This is the front half of a skating toy robot's body; 200,000 are needed a year, for rough indoor play. Measure x from the middle, z from the floor and y from the joint with the rear half, the face at minus y.

The gearbox bolts on at x ±16, z 100 and x 0, z 63.8, all at y -7. Four 3 mm leg rods end at y -22.5, at x ±27.4, z 80 and x ±16.5, z 61; 22 mm sliders stroke 7 mm each way on the upper two, and each foot pushes with 1 N at the floor, or 17 N if held. Leg necks 12 mm deep leave through the hem at x ±21.5. A 68 x 36 mm visor has 2.8 mm posts at x ±21.4, z 139.1 and 154.9. The rear half's 2.3 mm screws arrive at x 0, z 168; ±32, 148.5; ±27.2, 101; ±31, 68.5. The upper three also clamp 1.6 mm trim lugs, of a crown cap 26.6 mm wide that starts at z 173 and of a pod on each side of the head. The rear half's lip reaches 1 mm past the joint.

Each arm enters at the joint with two tenons: one 5.6 mm high at x ±30, z 116, which reaches y -3.8 and has a flange behind the wall, and one 2.2 mm high at x ±36, z 92, which reaches y -4.5. A chest panel has 2 mm pegs at x 0, z 79 and 97, and at x ±15.8, z 116.5; its inset has two more at x ±5, z 109.7. An amber lens sits at x 0, z 87.6, and 5 mm eye lamps at x ±13.5, z 147.

A large, tough shell at this volume is moulded in ABS, here with a 1.8 mm wall. I part it at the joint and point every boss, hole and notch along y, so the mould needs no slides.

The rods decide how the legs run. Their sockets are 2.96 mm wide and 3.9 mm deep, so the rods press in and stand up by themselves. The socket faces lie at y -18.6: a slider reaches 11 + 7 = 18 mm, which leaves 0.6 mm before it touches.

The hem is notched to y -13.7, and a leg's neck reaches 13 mm at full stroke. The upper three screw bosses stop 0.8 mm short of the joint, half a lug's thickness. The others run right up to it.

The lowest gearbox boss is tied to the crotch by a 2 mm web. The visor lies in a pocket with a 1.6 mm floor, pierced for its posts. A rebate along the joint takes the rear half's lip.

The part in FreeCAD (millimetres):

```python
"""Front shell."""

import math
import FreeCAD as App
import Part
from FreeCAD import Vector

WALL, THIN, RIB = 1.8, 1.6, 1.2  # body shells; limbs and case; ribs
DRAFT, PIN_DRAFT = 1.0, 0.6
FIT = 0.15  # gap round trim
PILOT = 1.9
BOSS = 5.0
HEAD_Z, HEAD_HALF, HEAD_HIGH, HEAD_FULL = 148.5, 45.3, 34, 2.25
HEAD_DEEP = 33
HEAD_FLAT = 42.6
EAR_LINE = [(0, 182.5), (6, 182.3), (11, 181.9), (13.5, 182.7), (15, 185.4), (17, 188.4), (20.7, 190), (24.5, 188.8), (29, 185.3), (34, 179.6), (39, 170.7),
            (42.6, 162.6), (44, 158.5)]
EAR_FADE = 4
VISOR = [(0, 160.2), (6, 160.5), (12, 161.4), (17, 162.5), (21, 162.9), (27, 160.8), (31.6, 155.2), (34, 146), (31.6, 136.6), (26.7, 130.8), (21.3, 129.1),
         (17.5, 129.4), (14.4, 129.7), (11, 128.9), (6, 127.3), (0, 126.6)]
CROWN_HALF = 13.3
CROWN_LOW = 173
CROWN_R = 7
TORSO = [(46, 37.8, 24, 3.2, 0.74), (54, 37.8, 24.3, 3.2, 0.7), (61, 37.7, 25, 3.1, 0.42), (67.5, 37.8, 26.6, 3, 0.15), (74, 38.8, 28.3, 3, 0.02),
         (81, 39.3, 29, 3, 0),
         (87.5, 37.8, 28.7, 2.9, 0), (93, 35.3, 27.8, 2.75, 0), (99, 33, 26.6, 2.6, 0), (110, 30.7, 23.8, 2.5, 0), (121, 28.7, 21, 2.3, 0), (129, 27, 18.5, 2.3, 0)]
HEM_Z, CROTCH_Z, CROTCH_HALF, THIGH = 50.7, 58, 4.5, 9
PANEL = [(23.2, 120.4, 0.8), (10.7, 105, 14), (10.6, 74, 5)]  # x, z, corner radius
PANEL_SUNK = 0.8
INSET_Z = 109.7
AMBER_Z, AMBER_WIDE, AMBER_HIGH = 87.6, 6, 2.4
WRIST_X, WRIST_Z, ARM_TILT = 46, 96.5, 30
RIM_D = 20.8
SHOULDER_X, SHOULDER_Z, SHOULDER_LEAN = 29.95, 115.7, 11
TENON_Z = 0.5
TENON_HIGH = 5.6
TENON_HALF = 3.8
TENON_LONG = 3.2
STEADY_LOW, STEADY_HIGH, STEADY_HALF, STEADY_END = 0.4, 2.6, 4.5, 15.6  # a second tenon, from the wrist's rim into the torso's seam
LEG_X = 21.5
POCKET_Y = -17.6
EYE_X = 13.5
EYE_Z = 147
VISOR_POSTS = [(s * 21.4, EYE_Z + t * 7.9) for s in (1, -1) for t in (1, -1)]
PANEL_PEGS, INSET_PEGS = [(0, 97), (0, 79), (15.8, 116.5), (-15.8, 116.5)], [(5, INSET_Z), (-5, INSET_Z)]
PEG, POST, PAD_DEEP = 2, 2.8, 3.3
LUG, CROWN_SCREW_Z, POD_SCREW_X, LAP = 1.6, 168, 32, 1
LUG_SCREWS = [(0, CROWN_SCREW_Z), (POD_SCREW_X, HEAD_Z), (-POD_SCREW_X, HEAD_Z)]
SHELL_SCREWS = LUG_SCREWS + [(s * x, z) for x, z in ((27.2, 101), (31, 68.5)) for s in (1, -1)]
GEAR_Y, CRANK_Z = -5, 80
THROW = 7
EAR_X = 16
EAR_Z = 100
EAR = 2
FOOT_Z = 63.8
MOUNTS = [(EAR_X, EAR_Z), (-EAR_X, EAR_Z), (0, FOOT_Z)]
ROD_D, ROD_LONG, ROD_PRESSED = 3, 45, 2.96
ROD_X, ROD_Z, STAY_X, STAY_Z = 5.9, CRANK_Z, -5, 61  # from the middle of the leg, outward
GUIDE = 22
SOCKET_Y = GUIDE / 2 + THROW + 0.6
NECK_HALF = 6


def spline(points, **options):
    curve = Part.BSplineCurve()
    curve.interpolate(Points=points, **options)
    return curve


def outline(corners, y):
    """A closed wire square to y, from its (x, z, radius) corners."""
    points = [Vector(x, y, z) for x, z, _ in corners]
    turns = []
    for k, p in enumerate(points):
        r = corners[k][2]
        before = (points[k - 1] - p).normalize()
        after = (points[(k + 1) % len(points)] - p).normalize()
        half = before.getAngle(after) / 2
        back = r / math.tan(half)
        middle = p + (before + after).normalize() * (r / math.sin(half) - r)
        turns.append((p + before * back, middle, p + after * back))
    edges = []
    for k, (start, middle, end) in enumerate(turns):
        if corners[k][2]:
            edges.append(Part.Arc(start, middle, end).toShape())
        edges.append(Part.LineSegment(end, turns[(k + 1) % len(turns)][0]).toShape())
    return Part.Wire(edges)


def rounded(at, wide, high, y, radius=0):
    x, z = at
    return outline([(x + i * wide / 2, z + j * high / 2, radius) for i, j in ((-1, -1), (1, -1), (1, 1), (-1, 1))], y)


def block(at, wide, high, start, end, radius=0, draft=DRAFT):
    """A rounded rectangle extruded along y; it narrows by draft from start to end, or widens if that is negative."""
    first = rounded(at, wide, high, start, radius)
    if not draft:
        return Part.Face(first).extrude(Vector(0, end - start, 0))
    less = abs(end - start) * math.tan(math.radians(draft))
    last = rounded(at, wide - 2 * less, high - 2 * less, end, radius and radius - less)
    return Part.makeLoft([first, last], True, True)


def between(u, v, start, end, radius=0, draft=DRAFT):
    return block((sum(u) / 2, sum(v) / 2), abs(u[1] - u[0]), abs(v[1] - v[0]), start, end, radius, draft)


def pin(at, d, start, end, draft=PIN_DRAFT):
    long = abs(end - start)
    base, way = Vector(at[0], start, at[1]), Vector(0, math.copysign(1, end - start), 0)
    if not draft:
        return Part.makeCylinder(d / 2, long, base, way)
    return Part.makeCone(d / 2, d / 2 - long * math.tan(math.radians(draft)), long, base, way)


def bore(at, d, start, end, lead=0.3, draft=0.0):
    """A hole with a lead-in at its mouth."""
    way = math.copysign(1, end - start)
    mouth = Part.makeCone(d / 2 + lead + 0.1, d / 2, lead + 0.1, Vector(at[0], start - way * 0.1, at[1]), Vector(0, way, 0))
    return mouth.fuse(pin(at, d, start + way * lead, end, draft))


def pilot(at, start, end):
    """The cored hole for a tapping screw."""
    return bore(at, PILOT, start, end, draft=PIN_DRAFT)


def both_sides(corners, y, grow=0.0):
    """An outline that is symmetric about x = 0, from the (x, z, radius) corners of its right half."""
    corners = corners + [(-x, z, r) for x, z, r in corners[::-1] if x]
    face = Part.Face(outline(corners, y))
    return face.makeOffset2D(grow, 2) if grow else face


def row_at(rows, at):
    """The row of a table at any height, on smooth curves through its rows."""
    k = max(i for i in range(len(rows) - 1) if rows[i][0] <= at or i == 0)
    before, a, b, after = rows[max(k - 1, 0)], rows[k], rows[k + 1], rows[min(k + 2, len(rows) - 1)]
    step = b[0] - a[0]
    t = (at - a[0]) / step
    return [(1 + 2 * t) * (1 - t) ** 2 * q + t * t * (3 - 2 * t) * r + step * t * (1 - t) * ((1 - t) * (r - p) / (b[0] - before[0]) - t * (s - q) / (after[0] - a[0]))
            for p, q, r, s in zip(before, a, b, after)]


def rows_of(rows, count):
    return [row_at(rows, rows[0][0] + (rows[-1][0] - rows[0][0]) * k / (count - 1)) for k in range(count)]


def arch(half, high, full, count):
    """Half a section, from seam to seam, as (across, height) points. It leans in by one and a half times the draft and runs one point past the seam."""
    lean, points = math.tan(math.radians(1.5 * DRAFT)), []
    for k in range(count + 1):
        c, s = math.cos(math.pi * k / count), math.sin(math.pi * k / count)
        r = (abs(c) ** full + abs(s) ** full) ** (-1 / full)
        points.append((c * r * (half - lean * high * s * r), high * s * r))
    past = points[1][1]
    return [(half + lean * past, -past), *points, (-half - lean * past, -past)]


def skin(grid, inset, along):
    """The front half of a body, lofted through the sections of grid and moved in by inset; it is cut off at the seam plane, y = 0."""
    up, wires = Vector(0, -1, 0), []
    for i, row in enumerate(grid):
        low, high = grid[max(i - 1, 0)], grid[min(i + 1, len(grid) - 1)]
        normals = [(high[j] - low[j]).cross(row[min(j + 1, len(row) - 1)] - row[max(j - 1, 0)]).normalize() for j in range(len(row))]
        out = math.copysign(1, normals[len(row) // 2].dot(up))
        points = [p - n * (out * inset) for p, n in zip(row, normals)]
        if i in (0, len(grid) - 1):  # the ends stay flat
            level = sum(p.dot(along) for p in points) / len(points)
            points = [p + along * (level - p.dot(along)) for p in points]
        curve = spline(points, Parameters=[float(k) for k in range(len(points))])
        wires.append(Part.Wire([curve.toShape(), Part.LineSegment(points[-1], points[0]).toShape()]))
    return Part.makeLoft(wires, True, False, False, 8).common(Part.makeBox(200, 100, 300, Vector(-100, -100, 0)))


def head_size(x):
    return (1 - (abs(x) / HEAD_HALF) ** HEAD_FULL) ** (1 / HEAD_FULL)


def head(inset=0.0):
    """The front half of the head."""
    line = spline([Vector(x, 0, z) for x, z in EAR_LINE], InitialTangent=Vector(1, 0, 0), FinalTangent=Vector(0.3, 0, -1))
    long = line.length()
    tops = [line.value(line.parameterAtDistance(long * k / 28, line.FirstParameter)) for k in range(29)]
    grid = []
    for x, top in [(-p.x, p.z) for p in tops[:0:-1]] + [(p.x, p.z) for p in tops]:
        high, deep = HEAD_HIGH * head_size(x), HEAD_DEEP * head_size(x)
        ear = top - HEAD_Z - high
        grid.append([Vector(x, -h, HEAD_Z + z + ear * (z > 0) * (1 - (h / deep) ** 2) ** EAR_FADE) for z, h in arch(high, deep, HEAD_FULL, 20)])
    return skin(grid, inset, Vector(1, 0, 0))


def torso(inset=0.0):
    """The front half of the torso and trousers."""
    grid = [[Vector(x, -h * (1 - hollow * math.exp(-(x / THIGH) ** 2)), z) for x, h in arch(half, deep, full, 36)]
            for z, half, deep, full, hollow in rows_of(TORSO, 24)]
    return skin(grid, inset, Vector(0, 0, 1))


def chest_y(x, z):
    _, half, deep, full, _ = row_at(TORSO, z)
    return -deep * (1 - (abs(x) / half) ** full) ** (1 / full)


def body(inset=0.0):
    """The front half of the head and torso together, with the flats for the pods, the hems and the crotch."""
    form = head(inset).fuse(torso(inset)).removeSplitter()
    form = form.common(between((inset - HEAD_FLAT, HEAD_FLAT - inset), (HEM_Z + inset, 200), 0.5, -40))
    form = form.cut(between((-CROTCH_HALF - inset, CROTCH_HALF + inset), (40, CROTCH_Z + inset), 0.5, -30, 1 + inset, -2 * DRAFT))
    return form.removeSplitter()


def seam(inset):
    return max([f for f in body(inset).Faces if abs(f.CenterOfMass.y) < 1e-4], key=lambda f: f.Area)


def visor_prism(grow, start, end, draft=0.0):
    """The visor's outline along y; it is grown by grow at start and opens by draft toward end."""
    points = [Vector(x, 0, z) for x, z in VISOR] + [Vector(-x, 0, z) for x, z in VISOR[-2:0:-1]]
    outs = [(points[(k + 1) % len(points)] - points[k - 1]).cross(Vector(0, 1, 0)).normalize() for k in range(len(points))]
    ends = ((start, grow), (end, grow + abs(end - start) * math.tan(math.radians(draft))))
    wires = [Part.Wire([spline([p + n * g + Vector(0, y, 0) for p, n in zip(points, outs)], PeriodicFlag=True).toShape()]) for y, g in ends]
    return Part.makeLoft(wires, True, True)


def crown_notch(grow):
    return between((-CROWN_HALF - grow, CROWN_HALF + grow), (CROWN_LOW - grow, 200), 0, -30, CROWN_R + grow, PIN_DRAFT)


def shoulder(side):
    """The face that an arm lies against: x square to it, toward the robot's left on both sides, z up along it."""
    return App.Placement(Vector(side * SHOULDER_X, 0, SHOULDER_Z), App.Rotation(Vector(0, 1, 0), -side * SHOULDER_LEAN))


def wrist(side):
    return App.Placement(Vector(side * WRIST_X, 0, WRIST_Z), App.Rotation(Vector(0, 1, 0), -side * ARM_TILT))


def seam_notches():
    """Openings in the front half of the seam: crown cap, pod lugs, both tenons of each arm, and legs."""
    notches = [crown_notch(FIT)]
    for s in (1, -1):
        tenon = block((-s * 2, TENON_Z), 6, TENON_HIGH + 2 * FIT, 0, -TENON_HALF - FIT, 0, PIN_DRAFT)
        steady = between((-s * RIM_D / 2, -s * (STEADY_END + 1.4)), (STEADY_LOW - FIT, STEADY_HIGH + FIT), 0, -STEADY_HALF - 0.05, 0, PIN_DRAFT)
        notches += [block((s * (HEAD_FLAT - 1), HEAD_Z), 5, 8.6, 0, -1.1, 0, 0),
                    tenon.transformed(shoulder(s).toMatrix()),
                    steady.transformed(wrist(s).toMatrix()),
                    block((s * LEG_X, HEM_Z + 1), 18, 5, 0, -NECK_HALF - THROW - 0.7)]  # the boot leaves under 5 of it open
    return notches


def shoulder_pads():
    """Flats inside the front half, behind which the arms' flanges catch."""
    pads = []
    for s in (1, -1):
        pad = between((-s * (TENON_LONG - FIT - 0.05), s), (TENON_Z - TENON_HIGH / 2, TENON_Z + TENON_HIGH / 2), 0, -14, 0, -PIN_DRAFT)
        pads.append(pad.transformed(shoulder(s).toMatrix()))
    return pads


def boss_face(at):
    """How far from the seam a pair of screw bosses ends: those in the head clamp a lug between them."""
    return LUG / 2 if at in LUG_SCREWS else 0


def rod_places():
    return [(s * (LEG_X + x), z) for s in (1, -1) for x, z in ((ROD_X, ROD_Z), (STAY_X, STAY_Z))]


def rod_bosses():
    """Bosses and sockets for the guide rods; their faces stop the carriers just past the stroke.
    The rods' knurled ends are pressed into the front shell, so they stand upright."""
    return ([pin(at, ROD_D + 3.4, -SOCKET_Y, -30, -PIN_DRAFT) for at in rod_places()],
            [bore(at, ROD_PRESSED, -SOCKET_Y, -ROD_LONG / 2) for at in rod_places()])


def pad_y(at):
    return round(chest_y(*at) + PAD_DEEP, 1)


def panel_prism(grow):
    return both_sides(PANEL, -8, grow).extrude(Vector(0, -27, 0))


AMBER_SEAT = chest_y(0, AMBER_Z) + PANEL_SUNK + FIT
AMBER_FLOOR = AMBER_SEAT + RIB + 0.1


def amber_prism(grow, start, end):
    return block((0, AMBER_Z), AMBER_WIDE + 2 * grow, AMBER_HIGH + 2 * grow, start, end, AMBER_HIGH / 2 + grow - 0.05, 0)


bosses, sockets = rod_bosses()
mount_y = GEAR_Y - EAR

room = body(WALL)
room = room.fuse(seam(0.92).extrude(Vector(0, -LAP - 0.2, 0))).removeSplitter()  # rebate for the rear shell's lip
room = room.cut(visor_prism(THIN, POCKET_Y + THIN, -40, PIN_DRAFT))
room = room.cut([pin(at, BOSS, -boss_face(at), -35, -PIN_DRAFT) for at in SHELL_SCREWS])
room = room.cut([pin(at, BOSS, mount_y, -35, -PIN_DRAFT) for at in MOUNTS] + bosses + shoulder_pads())
room = room.cut(between((-1, 1), (CROTCH_Z + 1, FOOT_Z), mount_y - 0.2, -25, 0, -PIN_DRAFT))  # ties the lowest boss to the crotch
room = room.cut(amber_prism(2.6, AMBER_FLOOR + 1.4, -35))  # backs the amber lens
room = room.cut([pin(at, 4.8, pad_y(at), -35) for at in PANEL_PEGS + INSET_PEGS])  # flats for the staked heads

shell = body().cut(room)
shell = shell.cut(seam_notches())
shell = shell.cut(visor_prism(0.05, POCKET_Y, -40, PIN_DRAFT))
shell = shell.cut(panel_prism(FIT).cut(torso(PANEL_SUNK)))
holes = [pin(at, PEG + 0.2, -12, -35, 0) for at in PANEL_PEGS + INSET_PEGS] + [amber_prism(1.2, AMBER_FLOOR, -35)]
holes += [pin(at, POST + 0.2, POCKET_Y - 1, POCKET_Y + 3, 0) for at in VISOR_POSTS]
holes += [pin((s * EYE_X, EYE_Z), 5.3, POCKET_Y - 1, POCKET_Y + 3, 0) for s in (1, -1)]
holes += [pilot(at, -boss_face(at), -13) for at in SHELL_SCREWS] + [pilot(at, mount_y, mount_y - (7.5 if at[1] == FOOT_Z else 12)) for at in MOUNTS]
shell = shell.cut(holes + sockets)

result = shell.removeSplitter()
Part.show(result)
```
